The last shaft of a drum motor's gearbox drives an internally toothed rim, module 3 with 92 straight teeth, whose axis lies 111 mm from its own; it turns at 74 rpm with 280 N m, and the rim's teeth take 10.3 kN. Counted toward the motor from the outer face of its 50 x 90 x 23 roller bearing, the rim's teeth lie from -60 to -16 mm, a wheel's keyed hub with a 40 mm bore from 60 to 130, and a needle bearing without inner ring, for a 30 mm shaft, from 148 to 168, while a 12 mm spacer fits between the roller bearing and the driving teeth. The drum's end housing turns past at -61 mm, a fixed flange stands at 168 mm, and the yearly need is 600.

A centre distance of 111 mm at module 3 leaves 92 - 74 = 18 teeth for the pinion. It overlaps the rim by 43 mm, so its roots see about 10,300 / (43 x 3 x 0.31) = 260 MPa. Case-hardened 16MnCr5 suits that, and its hard surface also serves as the race of the needle bearing, which has no inner ring.

The pinion is 60 mm over its tips, larger than any bore that goes on the shaft. It is therefore cut on the end, and everything else goes on from the other side, over seats that step down from 50 to 40 to 30 mm. Circlip grooves hold the roller bearing and the wheel, and the wheel's seat has a key seat 63 mm long.

Behind the teeth is a neck of 44 mm, thinner than the 46.5 mm root circle, where the hob runs out. The spacer covers it. An M12 thread in the pinion's end lets the shaft be drawn.

The shaft is turned from bar and hobbed, and after hardening its seats and flanks are ground.

The part in build123d (millimetres):

```python
"""Output shaft.

z = 0 is the middle of the pinion's teeth, and z runs toward the motor; the roller bearing's outer face lies at z = 35.5.
A name that ends in _X is a station along the drum's axis, counted from the drum's middle, where that face lies at -252.
"""

from math import acos, atan, cos, degrees, pi, radians, sin, tan
from build123d import *

EDGE = 1
ROLLER_SEAT = 0.02
HUB_PRESS = 0.02
UNDERCUT = (0.8, 0.3, 2.5, 15)  # DIN 509 E at ground shoulders: radius, depth, width, ramp
CENTRE_D = 6.7  # 60 degree centre holes
PULLER_THREAD, PULLER_CENTRE_D = (12, 28), 18  # DIN 332 D M12, by which the shaft is drawn
PITCH = {5: 0.8, 6: 1, 8: 1.25, 10: 1.5, 12: 1.75, 16: 2}  # ISO 261 coarse
OUTPUT_BEARING = (50, 90, 23)  # 22210; it lies in the oil, or in a drained unit is packed with grease, as is the bore behind it
NEEDLE_BEARING = (30, 37, 20)  # HK3020-2RS
SHAFT_CLIP = {40: (1.75, 37.5, 1.85, 6, 4.4, 2.5, 5.6), 50: (2, 47, 2.15, 6.9, 5.1, 2.5, 6.3), 60: (2, 57, 2.15, 7.4, 5.8, 2.5, 6.3)}
KEY = {35: (10, 8, 40, 5, 3.3), 40: (12, 8, 63, 5, 3.3), 55: (16, 10, 63, 6, 4.3)}
KEY_CORNER = 0.3  # radius at the floor of seat and keyway
PRESSURE_ANGLE = 20
TIP_CHAMFER = 1
THINNING = 0.12
ROOT_ROUND, DEEP_ROOT_ROUND, RIM_ROOT_ROUND = 0.42, 0.5, 0.38  # modules: what a hob of ISO 53 profile A generates, the same far under the base circle, and what the rim is given
MODULE_3 = 3
OUTPUT_TEETH = 18
SECOND_MESH_X = -174
SECOND_WHEEL_W = 36
OUTPUT_PINION_X, OUTPUT_W = -264, 47  # its face toward the gear housing
HOB_NECK_D, HOB_NECK_L, HOB_NECK_RAMP = 44, 10, 6  # the hob runs out here, under the spacer
SECOND_HUB_L = 70
SECOND_SEAT_D = 40
GEAR_FACE_X = -84
OUTPUT_BEARING_X = -252
NEEDLE_PLAY = 0.2
NEEDLE_X, OUTPUT_END_X = GEAR_FACE_X - NEEDLE_PLAY - NEEDLE_BEARING[2], GEAR_FACE_X - 1
DOWN = (Align.CENTER, Align.CENTER, Align.MAX)
CUT = Mode.SUBTRACT
OVER = Rot(180, 0, 0)  # turns a piece end for end
OUTWARD = Rot(0, 90, 0)  # lays a piece's z along the radius


def polar(r, angle):
    return r * cos(radians(angle)), r * sin(radians(angle))


def around(r, angles, z=0, facing=Location()):
    """Places on a circle about z."""
    return [Rot(0, 0, angle) * Pos(r, 0, z) * facing for angle in angles]


def evenly(count, first=0):
    return [first + 360 * k / count for k in range(count)]


def outline(*corners, plane=Plane.XZ, zero=0):
    """A closed outline through (r, z) corners, with z counted from zero. A third number rounds the corner, or chamfers it if negative."""
    with BuildSketch(plane) as sketch:
        with BuildLine():
            Polyline(*[(c[0], c[1] - zero) for c in corners], close=True)
        make_face()
        for r, z, size in (c for c in corners if len(c) == 3):
            corner = sketch.vertices().sort_by_distance((r, z - zero, 0))[0]
            fillet(corner, size) if size > 0 else chamfer(corner, -size)
    return sketch.sketch


def groove(d, floor_d, z0, z1):
    """The corners of a square groove, for an outline that runs from z0 to z1."""
    return (d / 2, z0), (floor_d / 2, z0), (floor_d / 2, z1), (d / 2, z1)


def shaft_clip_groove(d, z):
    """DIN 471 groove that starts at z."""
    _, floor_d, width, *_ = SHAFT_CLIP[round(d)]
    return groove(d, floor_d, z, z + width)


def undercut(d, z, side, size=UNDERCUT):
    """The corners, in rising z, of the relief between a shoulder at z and the ground seat on that side of it."""
    radius, depth, width, ramp = size
    return [(d / 2 - depth, z, radius), (d / 2 - depth, z + side * (width - depth / tan(radians(ramp)))), (d / 2, z + side * width)][::side]


def centre_hole(z, side, d=CENTRE_D):
    """The corners, in the order of the outline, of the centre hole in a shaft that lies on that side of z."""
    return [(0, z + side * d / 2 / tan(radians(30))), (d / 2, z)][::side]


def drilled(d, depth):
    """A blind hole from z = 0 downward, with the drill's point."""
    with BuildPart() as hole:
        revolve(outline((0, 0), (d / 2, 0), (d / 2, -depth), (0, -depth - 0.3 * d)), Axis.Z)
    return hole.part


def tapped(d, depth):
    """A blind thread from z = 0 downward, drilled three pitches deeper."""
    core = drilled(round(d - PITCH[d] + 0.01, 1), depth + 3 * PITCH[d])
    with BuildPart() as hole:
        add(core)
        Cylinder(d / 2, depth, align=DOWN)
    return hole.part


def key_place(d, z):
    """Where a parallel key lies on a shaft of diameter d, at angle 0."""
    return Pos(d / 2 - KEY[d][3], 0, z) * OUTWARD


def key_seat(d, z):
    with BuildPart() as seat:
        with BuildSketch(key_place(d, z)):
            SlotOverall(KEY[d][2], KEY[d][0])
        extrude(amount=KEY[d][1])
        fillet(seat.faces().sort_by(Axis.X)[0].edges(), KEY_CORNER)
    return seat.part


def pitch_radius(module, teeth, helix=0):
    return module * teeth / 2 / cos(radians(helix))


def tooth_tips(module, teeth, middle, width, helix=0, shift=0):
    """The two chamfered corners of a gear's blank."""
    return [(pitch_radius(module, teeth, helix) + (1 + shift) * module, middle + side * width / 2, -TIP_CHAMFER) for side in (-1, 1)]


def gap_outline(module, teeth, helix=0, shift=0, inner=False):
    """The gap between two involute teeth, centred on x, rounded at their roots and open past their tips."""
    pitch_r, pressure, out = pitch_radius(module, teeth, helix), atan(tan(radians(PRESSURE_ANGLE)) / cos(radians(helix))), -1 if inner else 1
    base_r, root_r, mouth_r = pitch_r * cos(pressure), pitch_r - out * (1.25 - shift) * module, pitch_r + out * (1.15 + shift) * module
    lean, rounding = acos(base_r / max(base_r, root_r)), module * (RIM_ROOT_ROUND if inner else DEEP_ROOT_ROUND if base_r - root_r > module / 2 else ROOT_ROUND)
    toe_r = root_r + out * rounding * (1 - sin(lean))
    foot_r = max(base_r, toe_r)

    def half(r):
        roll = acos(base_r / r)
        return degrees((pi / 2 - 2 * shift * tan(radians(PRESSURE_ANGLE))) / teeth + THINNING / 2 / pitch_r + out * (tan(roll) - roll - tan(pressure) + pressure))

    radii = [foot_r + (mouth_r - foot_r) * (k / 5) ** 1.5 for k in range(6)]
    floor = half(foot_r) - degrees(rounding * cos(lean) / root_r)
    with BuildSketch() as gap:
        with BuildLine():
            for side in (-1, 1):
                Spline(*[polar(r, side * half(r)) for r in radii])
                if toe_r < foot_r:
                    Line(polar(toe_r, side * half(foot_r)), polar(foot_r, side * half(foot_r)))
                TangentArc(polar(root_r, side * floor), polar(toe_r, side * half(foot_r)), tangent=polar(1, side * (floor + 90)))
            CenterArc((0, 0), mouth_r, -half(mouth_r), 2 * half(mouth_r))
            CenterArc((0, 0), root_r, -floor, 2 * floor)
        make_face()
    return gap.face()


def tooth_gaps(module, teeth, width, helix=0, shift=0):
    """What the hob takes from a blank about z = 0, where a tooth is centred on x. A positive helix is right-handed."""
    run = width + 2 * TIP_CHAMFER
    twist, face = degrees(run * tan(radians(helix)) / pitch_radius(module, teeth, helix)), gap_outline(module, teeth, helix, shift)
    gap = Solid.extrude_linear_with_rotation(face, (0, 0, 0), (0, 0, run), twist) if helix else Solid.extrude(face, (0, 0, run))
    return [place * gap for place in around(0, evenly(teeth, 180 / teeth - twist / 2), -run / 2)]


SECOND_HUB_X = (SECOND_MESH_X - SECOND_WHEEL_W / 2, SECOND_MESH_X - SECOND_WHEEL_W / 2 + SECOND_HUB_L)
OUTPUT_MESH_X = OUTPUT_PINION_X - OUTPUT_W / 2


def output_shaft_section():
    d, seat, neck_end = OUTPUT_BEARING[0] + ROLLER_SEAT, SECOND_SEAT_D + HUB_PRESS, OUTPUT_PINION_X + HOB_NECK_L
    (shoulder, clip), end = SECOND_HUB_X, OUTPUT_END_X
    return outline(*centre_hole(OUTPUT_PINION_X - OUTPUT_W, 1, PULLER_CENTRE_D), *tooth_tips(MODULE_3, OUTPUT_TEETH, OUTPUT_MESH_X, OUTPUT_W),
                   (HOB_NECK_D / 2, OUTPUT_PINION_X, 1), (HOB_NECK_D / 2, neck_end - HOB_NECK_RAMP, 2), (d / 2, neck_end),
                   *shaft_clip_groove(d, OUTPUT_BEARING_X + OUTPUT_BEARING[2]), (d / 2, shoulder, -EDGE),
                   *undercut(seat, shoulder, 1), *shaft_clip_groove(seat, clip), (seat / 2, clip + 6),
                   (NEEDLE_BEARING[0] / 2, NEEDLE_X - 3), (NEEDLE_BEARING[0] / 2, end, -EDGE), *centre_hole(end, -1), zero=OUTPUT_MESH_X)


seat, thread = key_seat(SECOND_SEAT_D, sum(SECOND_HUB_X) / 2 - OUTPUT_MESH_X), tapped(*PULLER_THREAD)
with BuildPart() as shaft:
    revolve(output_shaft_section(), Axis.Z)
    add([seat, Pos(0, 0, -OUTPUT_W / 2) * OVER * thread], mode=CUT)
    add(tooth_gaps(MODULE_3, OUTPUT_TEETH, OUTPUT_W), mode=CUT)

result = shaft.part
```
